A spraying drone needs a 30 litre tank under its frame. Datum: the frame's centre at arm height, x right as seen from the front, y rearward, z up, in mm.

- The battery, 172 wide in x and 124 in y, hangs in the middle down to z = -94.
- Crossbars at y = ±155, up to x = ±118, reach down to z = -87, and the ends of their bolts, at x = ±54, to z = -95.
- The legs, tubes of 30, leave the crossbars at z = -69, turn down past the tank's corners through (±181, ±183, -112), and cross under the shoulders at x = ±205, z = -251.
- The ground is at z = -410; the filter under the sump takes 30.
- Four hanging points at (±111, ±72), on flats at z = -46.
- Two filler necks of 100 diameter at (±212, 0), also at z = -46.
- Pumps are fixed under a flat at z = -282, at y = 168, x = ±27 and ±89.
- Filter outlet: a 20 hole at (0, 6), with a flat for the filter's fixing at (0, -40), both at z = -347, the lowest point. Level gauge: a 20 hole at (0, 190), at z = -98.
- It needs a hand hold on each side.
- Crop chemicals and sun; three times its weight in a hard landing.
- 5,000 a year.

The battery takes the best space, so the tank is a saddle. Its deck lies at z = -98, 4 mm below the battery and 3 mm below the crossbars' bolts, and two shoulders rise beside it to z = -46. They carry the fillers and hanging points, with at least 180 mm between them for the 172 mm pack. Each shoulder ends in a grip.

A closed shape like this can't be cored. Rotation moulding in HDPE makes it in one piece without a weld seam, and its simple two-part mould suits 5,000 a year. The mould parts into a front and a rear half. The cooling tank shrinks onto the mould between the shoulders, and inner faces parallel to the draw would grip it. So these faces have 1° of draft each, and the gap opens from 180 mm at y = 0 to 183.6 mm at y = ±102.

The wall is 3 mm throughout. Outer edges are generously rounded and the creases between blocks blended by 4 mm, so that powder flows and the wall stays even.

Below, the belly steps down to a small sump at z = -347, so the last liquid collects at the outlet. The filler openings are routed and the two 20 mm holes drilled afterwards. Fixings are left to pieces welded on, so no screw pierces the wall.

The model, in build123d:

```python
"""Tank."""

from collections import defaultdict, namedtuple
from build123d import *

PITCH = {2: 0.4, 3: 0.5, 4: 0.7, 5: 0.8, 6: 1.0, 8: 1.25}
Y = Vector(0, 1, 0)
Z = Vector(0, 0, 1)
TANK_WALL, TANK_BLEND, TANK_TOP, TANK_BELLY, SUMP_Z = 3, 4, -46, -282, -347
TANK_HULLS = [
    (20, [((0, 0, -98), (0, 0, 1)), ((0, 0, TANK_BELLY), (0, 0, -1)), ((178, 0, 0), (1, 0, 0)), ((178, 0, -228), (4, 0, -4)), ((0, -194, -98), (0, -10, -1)),
          ((178, -112, -98), (16, -10, -1)), ((0, 228, -98), (0, 20, -1)), ((178, 112, 0), (11, 5, 0))]),
    (16, [((0, 0, -200), (0, 0, 1)), ((0, 0, -319), (0, 0, -1)), ((134, 0, -272), (4, 0, -1)), ((0, -160, -278), (0, -5, -7)), ((0, -160, 0), (0, -1, 0)), ((0, 98, -262), (0, 8, -1))]),
    (12, [((0, 0, -215), (0, 0, 1)), ((0, 0, -333), (0, 0, -1)), ((102, 0, -280), (5, 0, -2)), ((0, -176, -266), (0, -5, -1)), ((0, -176, 0), (0, -1, 0)), ((0, 72, -312), (0, 5, -1))]),
    (8, [((0, 0, -280), (0, 0, 1)), ((0, 0, SUMP_Z), (0, 0, -1)), ((48, 0, -331), (1, 0, -1)), ((52, 0, 0), (1, 0, 0)), ((0, -161, -326), (0, -10, -1)), ((0, 55, -326), (0, 5, -1))])]
CAP_X, LOBE_R, LOBE_EDGE, SADDLE_HALF, LOBE_UNDERSIDE = 212, 102, 12, 90, ((281, 0, -165), (8, 0, -17))
SADDLE_DRAFT, SADDLE_RIDGE = 1.8, 200  # the inner faces fall back by 1 degree each way from the mould's parting at y = 0, where this radius joins them
NECK_D = 100
FILTER_Y = 6
GAUGE_Y = 190
GROMMET_HOLE = 20
CUT = Mode.SUBTRACT
ASIDE = Mode.PRIVATE
Bore = namedtuple("Bore", "at along d depth kind", defaults=["through"])  # through, blind, ream, tap or tap through


def level(z):
    return Plane.XY.offset(z)


def figure(plane, corners, r=0):
    """A polygon; a corner's third number is its own radius."""
    with BuildSketch(plane) as sketch:
        Polygon(*[c[:2] for c in corners], align=None)
        for c in corners:
            if radius := c[2] if len(c) > 2 else r:
                fillet(sketch.vertices().sort_by_distance((*c[:2], 0))[0], radius)
    return sketch.sketch


def disc(plane, d, *spots, bore=0):
    with BuildSketch(plane) as sketch, Locations(*spots or [(0, 0)]):
        Circle(d / 2)
        if bore:
            Circle(bore / 2, mode=CUT)
    return sketch.sketch


def panel(plane, w, h, r=0, *spots):
    with BuildSketch(plane) as sketch, Locations(*spots or [(0, 0)]):
        RectangleRounded(w, h, r) if r else Rectangle(w, h)
    return sketch.sketch


def turned(corners, axis=Axis.Z, mode=Mode.ADD, r=0):
    """A body of revolution about Z or X, from corners (radius, station)."""
    plane = Plane.XZ if axis == Axis.Z else Plane(origin=(0, 0, 0), x_dir=Y, z_dir=-Z)
    return revolve(figure(plane, corners, r), axis, mode=mode)


def creases(solid):
    """The edges at which two faces meet at an angle."""
    normals = defaultdict(list)
    for face in solid.faces():
        for edge in face.edges():
            normals[edge].append(face.normal_at(edge @ 0.5))
    return [edge for edge, n in normals.items() if n[0].get_angle(n[-1]) > 3]


def drill(bores):
    """Cuts drilled holes; a tapped one is drawn at its major diameter, with the tap drill's run-out below it."""
    tools = []
    for at, along, d, depth, kind in bores:
        steps = [(0, -0.5), (d / 2, -0.5), (d / 2, depth)]
        if kind == "tap":
            d, depth = d - PITCH[d], depth + 2 * PITCH[d]
            steps += [(d / 2, steps[-1][1]), (d / 2, depth)]
        steps.append((0, depth + 0.3 * d * (kind in ("tap", "blind"))))
        tools.append(turned(steps, mode=ASIDE).moved(Plane(origin=at, z_dir=along).location))
    add(tools, mode=CUT)


FILLERS = [(-CAP_X, 0), (CAP_X, 0)]
TANK_DECK = TANK_HULLS[0][1][0][0][2]
TANK_BORES = [Bore((0, FILTER_Y, SUMP_Z), Z, GROMMET_HOLE, 5), Bore((0, GAUGE_Y, TANK_DECK), -Z, GROMMET_HOLE, 5)]


def hull(radius, facets, inset):
    """A block bounded by flat facets, with all its edges rounded."""
    with BuildPart(mode=ASIDE) as part:
        Box(900, 900, 900)
        for (x, y, z), (u, v, w) in facets:
            for s in (1, -1) if u else (1,):
                split(bisect_by=Plane(origin=(s * x, y, z), z_dir=(s * u, v, w)).offset(-radius), keep=Keep.BOTTOM)
        offset(amount=radius - inset, kind=Kind.ARC)
    return part.part


def shoulder(inset):
    """The right shoulder, with its grip."""
    r, face, (point, normal) = LOBE_R - inset, SADDLE_HALF + inset, LOBE_UNDERSIDE
    with BuildPart(mode=ASIDE) as part:
        with BuildSketch(level(TANK_TOP - inset)):
            with Locations((CAP_X, 0)):
                Circle(r)
            add(figure(Plane.XY, [(CAP_X, -r), (CAP_X, r), (face + SADDLE_DRAFT, r), (face, 0, SADDLE_RIDGE), (face + SADDLE_DRAFT, -r)]))
        extrude(amount=-260)
        split(bisect_by=Plane(origin=point, z_dir=normal).offset(-inset), keep=Keep.BOTTOM)
        fillet([e for e in creases(part.part) if e.length > 1], LOBE_EDGE - inset)
        with BuildPart():
            extrude(panel(level(TANK_TOP - 3 - inset), 80 - 2 * inset, 76 - 2 * inset, 28 - inset, (CAP_X + LOBE_R - 19, 0)), 2 * inset - 24)
            fillet(edges().filter_by(Axis.Z, reverse=True), 9 - inset)
    return part.part


def tank_body(inset):
    right = shoulder(inset)
    with BuildPart(mode=ASIDE) as part:
        add([hull(radius, facets, inset) for radius, facets in TANK_HULLS])
        add([right, right.rotate(Axis.Z, 180)])
        fillet(creases(part.part), TANK_BLEND + inset)
    return part.part


outside, inside = tank_body(0), tank_body(TANK_WALL)
with BuildPart() as part:
    add(outside)
    add(inside, mode=CUT)
    extrude(disc(level(TANK_TOP), NECK_D, *FILLERS), -2 * TANK_WALL, mode=CUT)
    drill(TANK_BORES)

result = part.part
```
